Holds the shaft that drives a mower's track, so that the gearbox behind the hull plate carries none of the track's pull. Distances run outward from the plate's outer face.

- Gearbox: its 76 mm spigot stands 3 mm out of the plate and must be centred on the shaft. Six M8 threads on a 110 mm circle are reached through the plate.
- Shaft: 35 mm, up to 114 rpm, with two 35 × 62 × 14 mm ball bearings at 4 to 18 mm and 65 to 79 mm. Outside them, a 40 × 62 × 7 mm lip seal at 81 to 88 mm.
- A rotating hub starts at 91 mm.
- Load: 3,000 N radial at 112 mm.
- Room: 170 mm diameter up to 29 mm out, 100 mm beyond.
- Mud, water and wet grass; light weight matters.
- 300 a year.

Everything here is round about one axis, and 300 a year doesn't call for a casting, so I turn it from 6061-T6 bar. It's light, and anodising protects it.

A flange of 130 × 12 mm takes the six screws, and the body outside it is 80 mm across, inside the 100 mm limit. It ends at 89 mm, 2 mm short of the hub. A recess 76 mm wide and 4 mm deep takes the gearbox's spigot, which centres the two on each other.

Both bearing seats are bored 0.02 mm under 62 mm for a press fit. Between them the bore narrows to 56 mm, which leaves a shoulder for each bearing. The outer seat runs on to the end and holds the seal too.

The outer bearing carries 3,000 × 101 / 61 = 4,970 N. At the flange that bends the body with 298 N m, or 9 MPa, so stiffness and room for screws set the sizes.

The model, in CadQuery:

```python
"""Bearing housing."""

import cadquery as cq

CLEAR = {3: 3.4, 4: 4.5, 5: 5.5, 6: 6.6, 8: 9, 10: 11, 12: 13.5, 16: 17.5}  # clearance holes, ISO 273
LEAD_IN = 0.5
DRIVE_BEARING = (35, 62, 14, 44)  # 6007
HOUSING_D, HOUSING_L, HOUSING_BORE = 80, 89, 56
HOUSING_PILOT, HOUSING_FLANGE = (76, 4), (130, 12)  # an H7 recess for the reducer's spigot, which comes through the drive plate
HOUSING_SCREW_R, HOUSING_SCREWS = 55, 6
BEARING_AT = (HOUSING_PILOT[1], 65)
HOUSING_PRESS = 0.02


seat, pilot, (flange, thick) = (DRIVE_BEARING[1] - HOUSING_PRESS) / 2, HOUSING_PILOT[0] / 2, HOUSING_FLANGE
housing = (
    cq.Workplane("XZ")
    .polyline([
        (pilot + LEAD_IN, 0), (flange / 2, 0), (flange / 2, thick - LEAD_IN), (flange / 2 - LEAD_IN, thick),
        (HOUSING_D / 2, thick), (HOUSING_D / 2, HOUSING_L - 1), (HOUSING_D / 2 - 1, HOUSING_L),
        (seat + 1, HOUSING_L), (seat, HOUSING_L - 1), (seat, BEARING_AT[1]),
        (HOUSING_BORE / 2, BEARING_AT[1]), (HOUSING_BORE / 2, BEARING_AT[0] + DRIVE_BEARING[2]),
        (seat, BEARING_AT[0] + DRIVE_BEARING[2]), (seat, BEARING_AT[0] + 1), (seat + 1, BEARING_AT[0]),
        (pilot, BEARING_AT[0]), (pilot, LEAD_IN),
    ])
    .close()
    .revolve(360, (0, 0, 0), (0, 1, 0))
)
screw_holes = (
    cq.Workplane("XY")
    .polarArray(HOUSING_SCREW_R, 0, 360, HOUSING_SCREWS)
    .circle(CLEAR[8] / 2)
    .extrude(thick)
)

result = housing.cut(screw_holes)
```
